Carry an 80 g action camera above a drone's nose. Its standard two-finger base needs three lugs with 3.3 mm gaps, an M5 bolt and a thin M5 nut (8 mm across flats, 2.5 mm high). Hard climbs load it with 4.3 N.

Datum: deck top z = 0, y from the rotor centre, nose negative. At the back there is one M2 screw through the deck at y -39.8; the deck ends at y -43.6. In front there is a 3.8 mm bar across the drone at y -75.4, z 12.8, free for 20.4 mm between two side plates. Each plate has a soft liner for the flight camera, which stands 0.2 mm proud, up to z 6.8 and back to y -62.1.

A flight camera sits below: 20 mm wide, 19.5 mm high, reaching 10 mm behind its pivot at y -76.5, z -3. It tilts from level to 35 degrees nose-up and must not touch. We build 1,500 a year and have filament printers.

The mount spans from the deck screw to the bar, over a camera that moves. Lugs, ramp and arms in one piece would need a complicated mould, so it is printed in PETG, upright, with supports under the ramp and eyes.

It is 19.7 mm wide, 0.35 mm clear of each side plate and, at the front of the ramp, 0.15 mm clear of each liner. The middle lug is 3 mm thick and the outer ones 5 mm, all of 7.5 mm radius. One outer lug has a 3 mm deep hexagon, 7.8 mm across flats, so the nut presses in and needs no spanner.

The arms end in 7.2 mm eyes with a 4 mm bore round the bar, which leaves 1.6 mm of wall. Underneath, the eyes are V-shaped, and the wall runs out to nothing at their side faces. An 8 mm eye would hit the flight camera: at 35 degrees the gap is now 15.8 cos 35° + 1.1 sin 35° - 9.75 - 3.6 = 0.22 mm. The eye's 0.1 mm of play round the bar can bring that down to 0.12 mm. With the camera level, the arms clear it by 1.0 mm. What the supports leave under the eyes must be trimmed, and the eyes filed if the camera touches them on its way to 35 degrees.

A 2.4 mm tab takes the deck screw.

The part in build123d (millimetres):

```python
"""Camera mount. The deck's top is at z = 32 here, not at 0."""

import math
from build123d import *

PLATE_Z = 29
PLATE_T = 3
TOP_Z = PLATE_Z + PLATE_T
M2_CLEAR = 2.2
MOUNT_SCREW_Y = -39.8
BAR_Y = -75.4
BAR_Z = 44.8
BAR_D = 3.8
LUG_Y, LUG_Z, LUG_R, LUG_T, LUG_GAP, LUG_BOLT = -54.5, 44.9, 7.5, 3, 3.3, 5.3  # three-prong action camera mount, M5
LUG_NUT_W = 8
LUG_NUT_PRESS = 0.2
LUG_NUT_POCKET = 3
MOUNT_W, LUG_TOP_W, EYE_D, EYE_T, MOUNT_TAB_T = 19.7, 18, 7.2, 4.7, 2.4
EYE_KEEL_W, EYE_KEEL_H, ARM_RISE = 1.8, 2, 9  # the arms are V-shaped underneath, and pass over the flight camera
UP = (Align.CENTER, Align.CENTER, Align.MIN)


def polar(r, angle, x=0, y=0):
    return x + r * math.cos(math.radians(angle)), y + r * math.sin(math.radians(angle))


def polygon(points, plane=Plane.XY, radii=None):
    """A face through the points; a third number in a point, or radii, rounds that corner."""
    with BuildSketch(plane) as sketch:
        with BuildLine():
            Polyline(*(point[:2] for point in points), close=True)
        make_face()
        for point, radius in zip(points, radii or [sum(point[2:]) for point in points]):
            if radius:
                fillet(sketch.vertices().sort_by_distance((*point[:2], 0))[0], radius)
    return sketch.sketch.face()


floor, tab_top, rear, inner = LUG_Z - LUG_R - 0.4, TOP_Z + MOUNT_TAB_T, MOUNT_SCREW_Y + 4.3, LUG_T / 2 + LUG_GAP
lug = [(LUG_Y - LUG_R + 1, floor - 1), (LUG_Y + LUG_R + 1, floor - 1), (LUG_Y + LUG_R, LUG_Z), (LUG_Y - LUG_R, LUG_Z)]
with BuildPart() as side:
    with BuildSketch(Plane.YZ.offset(inner)):
        with Locations((LUG_Y, LUG_Z)):
            Circle(LUG_R)
        add(polygon(lug))
    extrude(amount=MOUNT_W / 2 - inner)
    shoulder = [(LUG_TOP_W / 2, LUG_Z + LUG_R), (LUG_TOP_W / 2, LUG_Z + 5), (MOUNT_W / 2, LUG_Z + 3), (MOUNT_W, LUG_Z + 3), (MOUNT_W, LUG_Z + LUG_R)]
    extrude(polygon(shoulder, Plane.XZ), 90, dir=(0, -1, 0), mode=Mode.SUBTRACT)
with BuildPart() as eye:
    aft = Vector(*polar(1, -ARM_RISE))
    with BuildSketch(Plane.YZ.offset(MOUNT_W / 2 - EYE_T)):
        with BuildLine():
            nose = CenterArc((BAR_Y, BAR_Z), EYE_D / 2, 90, 180 - ARM_RISE)
            heel = nose @ 1 + aft * (LUG_Y - 3 - BAR_Y)
            Polyline(nose @ 1, heel, (heel.X, BAR_Z + EYE_D / 2), nose @ 0)
        make_face()
    extrude(amount=EYE_T)
    chamfer([edge for edge in eye.edges().filter_by(Plane.YZ) if edge.center().Y < LUG_Y - LUG_R - 2], 0.7)
    keel = [(EYE_KEEL_W / 2, -EYE_D / 2), (EYE_T / 2, EYE_KEEL_H - EYE_D / 2), (EYE_T / 2, EYE_D)]
    across = Plane((MOUNT_W / 2 - EYE_T / 2, BAR_Y, BAR_Z), (1, 0, 0), (0, -aft.X, -aft.Y))
    extrude(polygon(keel + [(-x, z) for x, z in keel[::-1]], across), 30, both=True, mode=Mode.INTERSECT)
with BuildPart() as mount:
    add([side.part, eye.part])
    mirror(about=Plane.YZ)
    with BuildSketch(Plane.YZ):
        with Locations((LUG_Y, LUG_Z)):
            Circle(LUG_R)
        add(polygon(lug))
    extrude(amount=LUG_T / 2, both=True)
    ramp = [(rear, TOP_Z), (MOUNT_SCREW_Y - 4.5, TOP_Z), (LUG_Y - 5.5, TOP_Z + 1.7), (LUG_Y - 10, floor + 2.2), (LUG_Y - 7.6, floor + 2.2), (LUG_Y - 4.5, floor),
            (MOUNT_SCREW_Y - 5.2, floor), (MOUNT_SCREW_Y - 3, tab_top), (rear, tab_top)]
    extrude(polygon(ramp, Plane.YZ), MOUNT_W / 2, both=True)
    with BuildSketch(Plane.YZ):
        with Locations((BAR_Y, BAR_Z)):
            Circle(BAR_D / 2 + 0.1)
        with Locations((LUG_Y, LUG_Z)):
            Circle(LUG_BOLT / 2)
    extrude(amount=MOUNT_W, both=True, mode=Mode.SUBTRACT)
    with BuildSketch(Plane.YZ.offset(-MOUNT_W / 2)):
        with Locations((LUG_Y, LUG_Z)):
            RegularPolygon((LUG_NUT_W - LUG_NUT_PRESS) / 2, 6, major_radius=False, rotation=30)
    extrude(amount=LUG_NUT_POCKET, mode=Mode.SUBTRACT)
    with Locations((0, MOUNT_SCREW_Y, TOP_Z)):
        Cylinder(M2_CLEAR / 2, MOUNT_TAB_T, align=UP, mode=Mode.SUBTRACT)

result = mount.part
```
